- Function: the body of a hand-set slide that positions an air pusher at the end of a veneer pile.
- Datum: the adjusting screw's axis, at the slide's inner end.
- Two end plates, 90 wide, 55 high and 12 thick, are centred on the axis, outer faces 335 apart. Each has an M5 thread in both side edges, 16 above the axis and 6 in from its outer face.
- Between them travels a carriage, 86 wide and 51 high, with a 60 wide tongue that hangs down to the pusher.
- Above, a mounting plate, 76 along and 160 across, is centred 65 from the inner end with its underside 32.5 above the axis.
- The pusher thrusts 750 N along the slide, 131.5 below the axis.
- Wood dust falls from above; 120 a year.

The carriage hangs downward and the dust comes from above, so the section should be closed on top and open below. A channel with its web up does both: it roofs the screw and guide rods, and chips fall out.

I use 100 × 60 × 5 in S235, sawn to 335. Its inside is 90 × 55, so the end plates need no packing. But 90 in 90 leaves no room for paint, and a bent channel's inside corners are round, by 5 to 8: plates with corners rounded only 3 would stand 2 to 5 off the web, and the screws would miss their threads. So I ask the end plates' designer for 89.5 of width, and for chamfers of 8 on the two upper corners. These clear the roundest bend, which is the one that the program draws; the screws then draw the flanges in. The carriage has 1.75 mm on each side, and 1.4 in the bends, as its own corners are rounded 5. The lips end level with the plates' lower edges.

The pusher's thrust makes 750 × 164 = 123 N m about the mounting face. On the channel's 8,800 mm³ that is 14 MPa.

Four 5.5 holes, two in each flange, meet the end plates' threads. They lie 16.5 below the web's outer face and 6 from the ends. Because the end plates are screwed in, the slide comes apart for new bushes. The channel is painted after its mounting plate is welded on.

CAD program (build123d, mm):

```python
"""Slide rail.

The origin lies at the slide's inner end, on the web's outer face, 32.5 above the screw's axis; y points down, toward the lips, and z along the slide.
"""

from build123d import *

CLEARANCE = {4: 4.5, 5: 5.5, 6: 6.6, 8: 9, 10: 11, 12: 13.5, 16: 17.5, 20: 22}
SIDE_BEAM, SIDE_BEAM_Z = (120, 180, 8), 1950
SIDE_BEAM_BOTTOM = SIDE_BEAM_Z - SIDE_BEAM[1] / 2
PUSHER_BEAM = (100, 100, 8)
SLIDE_PLATE = (76, 160, 6)
SLIDE_RAIL, SLIDE_X, SLIDE_END = (100, 60, 5), (1335, 1670), 12  # it begins 35 clear of the widest sheet
SLIDE_TOP = SIDE_BEAM_BOTTOM - PUSHER_BEAM[1] - SLIDE_PLATE[2]
SLIDE_Z = SLIDE_TOP - (SLIDE_RAIL[1] + SLIDE_RAIL[2]) / 2
SLIDE_SCREW_RISE = 16
SLIDE_BEND = 8  # the roundest inside corner of such a channel; the chamfers asked for on the end plates clear it
X, Y, Z = Vector(1, 0, 0), Vector(0, 1, 0), Vector(0, 0, 1)
SIDES = (-1, 1)
BELOW = (Align.CENTER, Align.CENTER, Align.MAX)
STANDING = (Align.CENTER, Align.MIN)


def on(x, y, z, up=Z, along=None):
    """A place whose own z points along up."""
    return Plane((x, y, z), x_dir=along or (Y if abs(up.X) > 0.99 else X), z_dir=up).location


def channel_section(size, bend):
    width, height, wall = size
    with BuildSketch() as section:
        Rectangle(width, height, align=STANDING)
        with Locations((0, wall)):
            Rectangle(width - 2 * wall, height, align=STANDING, mode=Mode.SUBTRACT)
        fillet(section.vertices().group_by(Axis.Y)[1], bend)  # inside
        fillet(section.vertices().group_by(Axis.Y)[0], bend + wall)  # outside
    return section.sketch


def holes(diameter, depth, *spots):
    with Locations(*spots):
        Cylinder(diameter / 2, depth, align=BELOW, mode=Mode.SUBTRACT)


SLIDE_LENGTH = SLIDE_X[1] - SLIDE_X[0]

with BuildPart() as rail:
    extrude(channel_section(SLIDE_RAIL, SLIDE_BEND), SLIDE_LENGTH, Z)
    holes(CLEARANCE[5], SLIDE_RAIL[2], *[on(side * SLIDE_RAIL[0] / 2, SLIDE_TOP - SLIDE_Z - SLIDE_SCREW_RISE, s, side * X) for side in SIDES for s in (SLIDE_END / 2, SLIDE_LENGTH - SLIDE_END / 2)])

result = rail.part
```
